This piece carries a track sprocket on a gearmotor's shaft in a small indoor robot, and must come off with hex keys. Distances are from the outer face of the plate that holds the motor: the 4 mm shaft ends at 12.5 mm, with a flat 3.5 mm across over its last 8 mm, and the motor's boss stands 0.5 mm proud. The inner sprocket disc lies between 10 and 12 mm and has a 10.3 mm hole with a flat 4.35 mm from the axis; the outer disc begins at 40 mm and has a 4.3 mm hole. Torque reaches 0.6 N m and track pull 25 N, and the discs must line up with the wheels without measuring; 4,000 a year.

The hub has to bridge from the shaft to the outer disc, so it is a 10 mm bar of 6061-T6, 37 mm long, starting 3 mm off the plate and clear of the motor's boss.

Its 4 mm bore is 9.5 mm deep with a flat floor. Pushed home against the shaft's end, the hub sets both discs in place, and nobody has to measure.

Two M3 set screws face each other 3.5 mm from the inner end. At that distance one lands wholly on the shaft's flat, so the drive does not rest on friction alone.

From 6.5 mm onward a flat is milled 4.2 mm from the axis. It passes through the inner disc and turns it. The outer end is tapped M4, 15.5 mm deep, for an M4 x 16 screw that clamps the outer disc. About 8.5 mm of solid metal remains between the bore and the point of the thread's drilled hole.

Everything round is turned from bar. The flat and the cross holes follow on the mill.

The part in CadQuery (millimetres):

```python
"""Hub. z = 0 is its inner end, 3 mm off the plate's outer face, and z points outward."""

import cadquery as cq

SHEET = 2
SPROCKET_GAP = 28
TRACK_MID = 26
SPROCKET_OUT = TRACK_MID + SPROCKET_GAP / 2
EDGE, LEAD_IN = 0.3, 0.15
HUB_D, HUB_START = 10, 3
HUB_L = SPROCKET_OUT - HUB_START
HUB_BORE = 4  # H7, for the motor's shaft
HUB_THREAD = (4, 15.5, 18)
SET_SCREW_AT = 3.5
HUB_FLAT, HUB_FLAT_FROM = 4.2, 6.5  # drives the inner disc
SHAFT_L = 14.5
HUB_DEEP = SHAFT_L - SHEET - HUB_START  # pushed home on the shaft's end, the sprocket stands in line with the wheels


def tapped_hole(size, thread, drilled):
    """Half the section of a blind tapped hole that runs up y from the origin, with the drill's point."""
    core = (size - {2: 0.4, 3: 0.5, 4: 0.7}[size]) / 2
    return [(0, 0), (size / 2 + LEAD_IN, 0), (size / 2, LEAD_IN), (size / 2, thread), (core, thread), (core, drilled), (0, drilled + 0.6 * core)]


bore = (
    cq.Workplane("XZ")
    .polyline([(0, 0), (HUB_BORE / 2 + EDGE, 0), (HUB_BORE / 2, EDGE), (HUB_BORE / 2, HUB_DEEP), (0, HUB_DEEP)])
    .close()
    .revolve(360, (0, 0), (0, 1))
)
thread = (
    cq.Workplane("XZ")
    .polyline([(r, HUB_L - z) for r, z in tapped_hole(*HUB_THREAD)])
    .close()
    .revolve(360, (0, 0), (0, 1))
)
set_screw = cq.Workplane("YZ", origin=(0, 0, SET_SCREW_AT)).circle(3 / 2).extrude(HUB_D, both=True)
flat = (
    cq.Workplane("XY")
    .box(HUB_D, HUB_D, HUB_L, centered=(False, True, False))
    .translate((HUB_FLAT, 0, HUB_FLAT_FROM))
)

hub = (
    cq.Workplane("XY")
    .circle(HUB_D / 2)
    .extrude(HUB_L)
    .edges("%CIRCLE")
    .chamfer(EDGE)
    .cut(bore)
    .cut(thread)
    .cut(set_screw)
    .cut(flat)
)

result = hub
```
